The body of a three-jaw pneumatic gripper contains the cylinder, guides three jaws 120° apart and bolts to a robot with three M12 screws on a 223 mm circle. Heights from the mounting face: a bottom plate closes it at 10 mm, with a 195.8 mm spigot, two 4 mm pins and twelve M8 screws on a 220 mm circle; a piston for a 196 mm bore rises to 57; a bush 48.07 mm across has its 56 by 3 mm flange from 54.5; a wedge with 24 mm arms, reaching 60.5 mm out, works between 68.5 and 116.5; each jaw slides 17 mm on a foot 60 by 26.9 mm, sole at 72.5, with a 33.9 mm neck; a cover takes three M5 screws 38 mm out. It carries 8 bar from two G1/4 hoses and 2.2 kN m per jaw, should weigh under 9 kg, and 150 are needed a year.

The mass limit rules out steel, and the jaw moments ask for a strong alloy, so this is 7075-T6. At 150 a year it is turned from billet, milled from above and below, and drilled from the sides. Hard anodising gives the slots a wearing skin; the 196 mm bore is honed afterwards.

The T-slots are 61 by 27 mm with 34 mm necks. Lips 18 mm thick and R1.5 roots carry the jaws' moment. The pocket for the wedge has arms 32 mm wide reaching 67 mm out, which clears the moving arms all round. A roof 10 mm thick between pocket and cylinder holds the bush.

The base is 244 mm across, which leaves 4 mm outside the M12 holes; inside them, 7 mm remain to the bore. The head widens to 290 mm to support the jaws, and three flanks are cut away between them to save mass. The bore's mouth opens at 20° over 3 mm, so the piston's seal enters without being cut.

CAD program (CadQuery, mm):

```python
"""Housing."""

import cadquery as cq
from math import atan2, cos, degrees, hypot, radians, sin, tan

STROKE = 17  # each jaw
BORE_D = 196
JAW_ANGLES = (0, 120, 240)
FLANK_ANGLES = (60, 180, 300)
PORT_FLANK = FLANK_ANGLES[2]
EDGE, MOUTH = 0.5, 0.3  # chamfers on lead-ins and edges, and on the mouths of holes
TIP_D, BASE_D = 290, 244
PLATE_T, HEAD_Z, LEDGE_Z, TOP_Z = 10, 54.5, 80, 117.5
LEDGE_U, FLANK_U = 127.5, 111.5
BEVEL_H, BEVEL_ANGLE = 6, 30
BOLT_U, BOLT_D, SCALLOP_D = 111.5, 13, 23  # for three ISO 4762 M12 mounting bolts
LEAD_GROOVE_U, LEAD_GROOVE_W = 120, 16  # for a sensor's lead, under each jaw
SWITCH_FLANK, SWITCH_U, SWITCH_VS = FLANK_ANGLES[0], 105, (-22, 22)  # two slots for magnetic switches, 120 degrees round from the ports
SWITCH_D, SWITCH_SLIT, SWITCH_Z = 4.2, 3, 59  # 4 mm C-slot, in which a switch slides and clamps itself
ACCESS_U, ACCESS_W, ACCESS_Z = 107.5, 10, 48  # groove over each C-slot, for the key and the lead
NECK_W, FOOT_SLOT_W = 34, 61
FLOOR_Z, LIP_Z = 72.5, 99.5
SLOT_ROOT_R = 1.5  # the fingers' moment bends the lips and the floor here
GREASE_W, GREASE_DEPTH = 8, 0.5
POCKET_D, POCKET_U, POCKET_W, POCKET_R, POCKET_Z = 58, 67, 32, 11, 67.5  # room for the wedge
ROOF_Z = 57.5
SEAL_LEAD, SEAL_LEAD_ANGLE = 1.5, 20  # where an O-ring passes an edge
BORE_LEAD = 3  # the cylinder's mouth is 198.2 across, the piston's ring 197.2
STATIC_GROOVE_DEPTH = 1.15
BUSH_D = 48
PORT_D = 13.157
PORT_CORE = 11.8
PORT_U, PORT_V, PORT_Z, PORT_FLAT_W = 115.5, 27.5, 27.5, 24  # the port at -v opens, the one at +v closes
PORT_THREAD, PORT_DEPTH = 15.4, 17.5  # 12 of full thread for an ISO 1179 or ISO 16030 stud, and the tap's lead
RISER_U, AIR_D = 103, 5  # upright drillings behind the ports; 3 of their width lies past the longest stud
CROSS_Z = 62  # the plug in the ledge
DROP_U = 85  # its way down through the roof
CROSS_DEPTH = LEDGE_U - DROP_U + AIR_D
INLET_D, INLET_Z, INLET_RISE = 4, 12.8, 20  # slanted hole under the piston
INLET_ANGLE = PORT_FLANK - degrees(atan2(PORT_V, RISER_U))
INLET_LENGTH = (hypot(RISER_U, PORT_V) - BORE_D / 2) / cos(radians(INLET_RISE))
HOLLOW_D, HOLLOW_DEPTH = 20, 1  # round hollow at that hole's mouth, so that the piston's ring goes in past its edge untouched
HOLLOW_U = (BORE_D - HOLLOW_D) / 2 + HOLLOW_DEPTH
AIR_SEAT_D = 9
PLUG_M = 6
PLUG_HEAD_H = 4
PLUG_SEAT_D = 7.2
GRUB_M = 6
PLUG_THREAD, PLUG_DEPTH = 10, 14
PURGE_V, PURGE_Z, PURGE_DEPTH = 22, 93.5, 65  # grease and purge port of each guide
SPARE_PLUGS = ((LEDGE_U, -22, CROSS_Z), (LEDGE_U, 19.5, CROSS_Z), (FLANK_U, 48, 105))  # u, v, z
PUSHER_U, PUSHER_D, PUSHER_MOUTH_D, PUSHER_MOUTH_DEPTH = 76.5, 24, 30.5, 6
PUSHER_DEPTH = 28
LOCK_Z = 100  # thread for the grub screw that locks a pusher's guide, from the scallop
SPY_D, SPY_JAW = 7, JAW_ANGLES[2]  # sensor bore for the pusher, parallel to a jaw
SPY_U, SPY_V = PUSHER_U * cos(radians(60)), PUSHER_U * sin(radians(60))
INDEX_U, INDEX_V, INDEX_SIDES, INDEX_D = 89, 22.5, (1, -1, -1), 4
INDEX_DEPTH = 10
CLAMP_M, CLAMP_Z = 10, 63.5  # tapped through into the sensor's bore, for the nylon-tipped grub screw that clamps it
CLAMP_THREAD_PAST, CLAMP_CORE_PAST = 5, 7.5  # how far thread and core hole run past the sensor's axis
SENSOR_D = 8.2  # for an M8 inductive switch
TARGET_FROM, TARGET_TO = 102, 122  # recess in each jaw's sole; a switch is off under it
END_BAND = 1.5  # a switch is on so near to its end of the stroke; on a gripped part all are off
OPEN_U, SHUT_U = TARGET_FROM + STROKE - END_BAND, TARGET_TO + END_BAND
SENSOR_US = (OPEN_U, SHUT_U, OPEN_U)  # open, shut on nothing, and a second channel for open
GUARD_M, GUARD_V, GUARD_Z, GUARD_SEAT_D, GUARD_SEAT_U = 4, 39, 74.5, 6.5, 137.5  # for a dirt cover
GUARD_THREAD, GUARD_DEPTH = 8, 11
PLATE_SCREW_M = 8
PLATE_SCREW_U = 110
PLATE_SCREW_ANGLES = [flank + 24 * k for flank in FLANK_ANGLES for k in (1, 2, 3, 4)]
PLATE_THREAD, PLATE_DEPTH = 18, 22
PLATE_PIN_ANGLES = (PORT_FLANK + 156, PORT_FLANK - 36)  # the first pin locates the plate, the second clocks it in a slot
PIN_D = 4
PIN_DEPTH = 4.2
PIN_CORE = 3.8
PIN_CORE_DEPTH = 5
COVER_SCREW_M = 5
COVER_SCREW_U = 38
COVER_THREAD, COVER_DEPTH = 11, 14
COVER_SINK_D = 7  # in the housing, so that the screws' heads bear on the cover alone
CORE = {4: 3.3, 5: 4.2, 6: 5, 8: 6.8, 10: 8.5, 16: 14, PORT_D: PORT_CORE}


def level(z):
    return cq.Workplane("XY", origin=(0, 0, z))


def above(angle, u, v, z):
    """A place on a face that looks up."""
    return cq.Location((0, 0, 0), (0, 0, 1), angle) * cq.Location((u, v, z))


def below(angle, u, v, z):
    """A place on a face that looks down."""
    return above(angle, u, v, z) * cq.Location((0, 0, 0), (1, 0, 0), 180)


def beside(angle, u, v, z):
    """A place on a face that looks outward."""
    return above(angle, u, v, z) * cq.Location((0, 0, 0), (0, 1, 0), 90)


INLET = above(INLET_ANGLE, BORE_D / 2, 0, INLET_Z) * cq.Location((0, 0, 0), (0, 1, 0), -90 - INLET_RISE)


def placed(tool, *places):
    """Copies of a tool, one at each place."""
    return cq.Workplane().newObject([solid.moved(place) for place in places for solid in tool.vals()])


def cylinder(d, height):
    """A cylinder that stands on z = 0, or hangs from it if the height is negative."""
    return cq.Workplane().circle(d / 2).extrude(height)


def drilling(d, depth, wide_d=0, wide_depth=0, point_angle=140, chamfered=False):
    """The room of a drilled hole below z = 0, with the drill's point, and a wider first length if it has one."""
    r = (wide_d or d) / 2
    mouth = [(r + MOUTH, 0), (r, -MOUTH)] if chamfered else [(r, 0)]
    step = [(r, -wide_depth), (d / 2, -wide_depth)] if wide_d else []
    tip = (0, -depth - d / 2 / tan(radians(point_angle / 2)))
    return (
        cq.Workplane("XZ")
        .polyline([(0, 0), *mouth, *step, (d / 2, -depth), tip])
        .close()
        .revolve(360, (0, 0, 0), (0, 1, 0))
    )


def tapping(m, thread, depth, **form):
    """The room of a tapped hole: the thread at its major diameter, and the core hole beyond it."""
    return drilling(CORE[m], depth, m, thread, **form)


def pin_seat():
    """The room of an index pin's reamed hole."""
    return drilling(PIN_CORE, PIN_CORE_DEPTH, PIN_D, PIN_DEPTH, chamfered=True)


def plugged(depth):
    """The room of a passage of that depth, with the seat and the thread for its screw plug."""
    return cylinder(PLUG_SEAT_D, -PLUG_HEAD_H).union(tapping(PLUG_M, PLUG_HEAD_H + PLUG_THREAD, depth))


far = TIP_D / 2 + 5
flare = tan(radians(SEAL_LEAD_ANGLE))
bevel = BEVEL_H * tan(radians(BEVEL_ANGLE))
bore, seat = BORE_D / 2, BUSH_D / 2

# Turned base and head
housing = (
    level(PLATE_T)
    .circle(BASE_D / 2)
    .extrude(HEAD_Z - PLATE_T)
    .polarArray((LEAD_GROOVE_U + far) / 2, 0, 360, 3)
    .slot2D(far - LEAD_GROOVE_U + LEAD_GROOVE_W, LEAD_GROOVE_W)
    .cutBlind(HEAD_Z - PLATE_T)
    .union(level(HEAD_Z).circle(TIP_D / 2).extrude(TOP_Z - HEAD_Z))
)

# Three flanks, each with a ledge, a bevel, and a scallop over its mounting hole
flank = (
    cq.Workplane("XZ")
    .polyline([
        (LEDGE_U, HEAD_Z), (far, HEAD_Z), (far, TOP_Z), (FLANK_U - bevel, TOP_Z),
        (FLANK_U, TOP_Z - BEVEL_H), (FLANK_U, LEDGE_Z), (LEDGE_U, LEDGE_Z),
    ])
    .close()
    .extrude(far, both=True)
)
housing = (
    housing.cut(placed(flank, *[above(a, 0, 0, 0) for a in FLANK_ANGLES]))
    .copyWorkplane(level(TOP_Z))
    .polarArray(BOLT_U, FLANK_ANGLES[0], 360, 3)
    .cboreHole(BOLT_D, SCALLOP_D, TOP_Z - LEDGE_Z)
)

# T-slots with a grease groove in the floor, and the wedge's pocket
foot_slot = (
    cq.Workplane()
    .box(far, FOOT_SLOT_W, LIP_Z - FLOOR_Z, centered=(False, True, False))
    .edges("|X")
    .fillet(SLOT_ROOT_R)
)
housing = housing.cut(placed(foot_slot, *[above(a, 0, 0, FLOOR_Z) for a in JAW_ANGLES]))
for width, low, high in ((NECK_W, LIP_Z, TOP_Z), (GREASE_W, FLOOR_Z - GREASE_DEPTH, FLOOR_Z)):
    groove = cq.Workplane().box(far, width, high - low, centered=(False, True, False))
    housing = housing.cut(placed(groove, *[above(a, 0, 0, low) for a in JAW_ANGLES]))
pocket_arm = (
    cq.Workplane()
    .box(POCKET_U, POCKET_W, TOP_Z - POCKET_Z, centered=(False, True, False))
    .edges("|Z")
    .fillet(POCKET_R)
)
housing = housing.cut(level(POCKET_Z).circle(POCKET_D / 2).extrude(TOP_Z - POCKET_Z))
housing = housing.cut(placed(pocket_arm, *[above(a, 0, 0, POCKET_Z) for a in JAW_ANGLES]))

# Cylinder and the rod bush's seat, each with its lead-in
housing = housing.cut(
    cq.Workplane("XZ")
    .polyline([
        (0, PLATE_T), (bore + BORE_LEAD * flare, PLATE_T), (bore, PLATE_T + BORE_LEAD), (bore, ROOF_Z),
        (seat + SEAL_LEAD * flare, ROOF_Z), (seat, ROOF_Z + SEAL_LEAD),
        (seat, POCKET_Z - EDGE), (seat + EDGE, POCKET_Z), (0, POCKET_Z),
    ])
    .close()
    .revolve(360, (0, 0, 0), (0, 1, 0))
)

# C-slots for the magnetic switches
housing = housing.cut(placed(
    drilling(SWITCH_D, SWITCH_Z - PLATE_T),
    *[below(SWITCH_FLANK, SWITCH_U, v, PLATE_T) for v in SWITCH_VS],
))
for u, width in ((ACCESS_U, ACCESS_W), (SWITCH_U, SWITCH_SLIT)):
    slots = (
        cq.Workplane("YZ", origin=(u, 0, 0))
        .pushPoints([(v, ACCESS_Z / 2) for v in SWITCH_VS])
        .slot2D(ACCESS_Z + width, width, 90)
        .extrude(BASE_D / 2 - u)
    )
    housing = housing.cut(placed(slots, above(SWITCH_FLANK, 0, 0, 0)))

# Ports on their flats, and the air passages
flats = (
    cq.Workplane("YZ", origin=(PORT_U, 0, 0))
    .pushPoints([(side * (PORT_V + PORT_FLAT_W / 2), PORT_Z) for side in (-1, 1)])
    .slot2D(2 * PORT_FLAT_W, PORT_FLAT_W)
    .extrude(BASE_D / 2 - PORT_U)
)
housing = housing.cut(placed(flats, above(PORT_FLANK, 0, 0, 0)))
for v, top in ((-PORT_V, PORT_Z), (PORT_V, CROSS_Z)):
    port = tapping(PORT_D, PORT_THREAD, PORT_DEPTH, point_angle=180, chamfered=True)
    riser = drilling(AIR_D, top - PLATE_T, AIR_SEAT_D, STATIC_GROOVE_DEPTH)
    housing = housing.cut(placed(port, beside(PORT_FLANK, PORT_U, v, PORT_Z)))
    housing = housing.cut(placed(riser, below(PORT_FLANK, RISER_U, v, PLATE_T)))
housing = housing.cut(placed(plugged(CROSS_DEPTH), beside(PORT_FLANK, LEDGE_U, PORT_V, CROSS_Z)))
housing = housing.cut(placed(drilling(AIR_D, CROSS_Z - ROOF_Z), below(PORT_FLANK, DROP_U, PORT_V, ROOF_Z)))
hollow = above(INLET_ANGLE + 180, -HOLLOW_U, 0, INLET_Z)
housing = housing.cut(placed(cq.Workplane().sphere(HOLLOW_D / 2), hollow))
housing = housing.cut(placed(cylinder(HOLLOW_D, PLATE_T - INLET_Z), hollow))
housing = housing.cut(placed(drilling(INLET_D, INLET_LENGTH + INLET_D), INLET * cq.Location((0, 0, INLET_D))))
housing = housing.cut(placed(
    plugged(PURGE_DEPTH),
    *[beside(a, FLANK_U, PURGE_V, PURGE_Z) for a in FLANK_ANGLES],
))
housing = housing.cut(placed(
    tapping(GRUB_M, PLUG_THREAD, PLUG_DEPTH),
    *[beside(PORT_FLANK, *spot) for spot in SPARE_PLUGS],
))

# Threads for the cover and the bottom plate, and the plate's pins
housing = (
    housing.cut(placed(
        tapping(COVER_SCREW_M, COVER_THREAD, COVER_DEPTH),
        *[above(a, COVER_SCREW_U, 0, TOP_Z) for a in FLANK_ANGLES],
    ))
    .copyWorkplane(level(TOP_Z))
    .polarArray(COVER_SCREW_U, FLANK_ANGLES[0], 360, 3)
    .cskHole(COVER_SCREW_M, COVER_SINK_D, 90, COVER_THREAD)
)
housing = housing.cut(placed(
    tapping(PLATE_SCREW_M, PLATE_THREAD, PLATE_DEPTH, chamfered=True),
    *[below(a, PLATE_SCREW_U, 0, PLATE_T) for a in PLATE_SCREW_ANGLES],
))
housing = housing.cut(placed(pin_seat(), *[below(a, PLATE_SCREW_U, 0, PLATE_T) for a in PLATE_PIN_ANGLES]))

# Seats for a spring pusher, with its locking screws, index holes and sensor
housing = (
    housing.copyWorkplane(level(TOP_Z))
    .polarArray(PUSHER_U, FLANK_ANGLES[0], 360, 3)
    .cboreHole(PUSHER_D, PUSHER_MOUTH_D, PUSHER_MOUTH_DEPTH, PUSHER_DEPTH)
)
housing = housing.cut(placed(
    cylinder(GRUB_M, BOLT_U - PUSHER_U),
    *[beside(a, PUSHER_U, 0, LOCK_Z) for a in FLANK_ANGLES],
))
housing = housing.cut(placed(
    drilling(INDEX_D, INDEX_DEPTH),
    *[above(a, INDEX_U, side * INDEX_V, TOP_Z) for a, side in zip(FLANK_ANGLES, INDEX_SIDES)],
))
housing = housing.cut(placed(cylinder(SPY_D, far), beside(SPY_JAW, SPY_U, SPY_V, LOCK_Z)))

# At each tip: a sensor's bore and clamp thread, and two threads for a dirt cover
for a, u in zip(JAW_ANGLES, SENSOR_US):
    clamp = tapping(CLAMP_M, TIP_D / 2 - u + CLAMP_THREAD_PAST, TIP_D / 2 - u + CLAMP_CORE_PAST)
    housing = housing.cut(placed(cylinder(SENSOR_D, FLOOR_Z - HEAD_Z), above(a, u, 0, HEAD_Z)))
    housing = housing.cut(placed(clamp, beside(a, TIP_D / 2, 0, CLAMP_Z)))
guards = [beside(a, GUARD_SEAT_U, v, GUARD_Z) for a in JAW_ANGLES for v in (-GUARD_V, GUARD_V)]
housing = housing.cut(placed(cylinder(GUARD_SEAT_D, far - GUARD_SEAT_U), *guards))
housing = housing.cut(placed(tapping(GUARD_M, GUARD_THREAD, GUARD_DEPTH), *guards))

result = housing
```
